- Carries a pool pump's impeller on a motor's short spindle, through a bearing and two rubbing seals.
- Datum: the motor's front face at 0, heights along the axis.
- Spindle: 3.175 mm, knurled, ends at 13.5. The motor's pilot ends at 4.
- Bearing: 8 mm bore, from 4.5 to 9.5. It must not be pressed on, as the force would pass through its balls.
- Two lip seals for 8 mm, from 9.5 to 19.5.
- Impeller: its hub starts at 22.3. Its 6.1 mm bore has a flat 2.55 mm from the axis and ends on a floor at 29.3. An M3 × 8 screw passes this floor, which is 2 mm thick.
- 0.065 N·m rated, 0.135 peak, 2,000 rpm in both directions.
- Pool water outside the seals, dry motor inside.
- 50,000 a year.

Seal lips need a round, smooth surface that pool water won't pit. That points to 316 stainless bar, turned and then ground at the seats.

- The body is 7.98 mm in diameter. It slips through the 8 mm bearing, where retaining compound fixes it, and suits both seals.
- A 3.15 mm bore presses onto the knurled spindle. Its step, 8.8 mm deep, stops on the spindle's end, so the lower end always sits at 4.7, clear of the pilot.
- A 6 mm stub with a milled flat drives the impeller in both directions. The impeller's floor rests on the stub's end, which sets its height.
- The M3 thread is 7.5 mm deep, for 6 mm of screw. It stays blind, with about 4.5 mm of solid steel between it and the spindle's bore, so no water runs down the middle.
- The peak torque, 135 N·mm, gives roughly 6 MPa of shear in the threaded stub.

CAD program (CadQuery, mm):

```python
"""Shaft. Here z = 0 is its lower end, which sits 4.7 above the motor's front face."""

import cadquery as cq

SHAFT_R, STUB_R, STUB_FLAT = 3.99, 3, 2.5  # it slides through the bearing
SHAFT_L = 17.3
STUB_L = 7.3
SHAFT_BORE, SHAFT_BORE_L, SHAFT_DRILL, TAP_L = 3.15, 8.8, 2.8, 7.5  # the motor's spindle stops on the step of the bore


def turned(profile):
    """A profile of (r, z) revolved about z."""
    return cq.Workplane("XZ").polyline(profile).close().revolve(360, (0, 0, 0), (0, 1, 0))


def make_shaft():
    top = SHAFT_L + STUB_L
    shaft = turned([(0, 0), (SHAFT_R - 0.3, 0), (SHAFT_R, 0.3), (SHAFT_R, SHAFT_L - 1), (SHAFT_R - 0.4, SHAFT_L), (STUB_R, SHAFT_L), (STUB_R, top - 0.3), (STUB_R - 0.3, top), (0, top)])
    flat = cq.Workplane("XY", origin=(STUB_FLAT, 0, SHAFT_L)).box(6 - STUB_FLAT, 10, STUB_L + 1, centered=(False, True, False))
    bore = turned([(0, -1), (SHAFT_BORE / 2 + 1.3, -1), (SHAFT_BORE / 2, 0.3), (SHAFT_BORE / 2, SHAFT_BORE_L), (SHAFT_DRILL / 2, SHAFT_BORE_L), (SHAFT_DRILL / 2, SHAFT_BORE_L + 0.66), (0, SHAFT_BORE_L + 1.5)])
    tap = turned([(0, top + 1), (1.5, top + 1), (1.5, top - TAP_L), (1.25, top - TAP_L), (1.25, top - TAP_L - 1.5), (0, top - TAP_L - 2.25)])  # M3
    return shaft.cut(flat).cut(bore).cut(tap)


result = make_shaft()
```
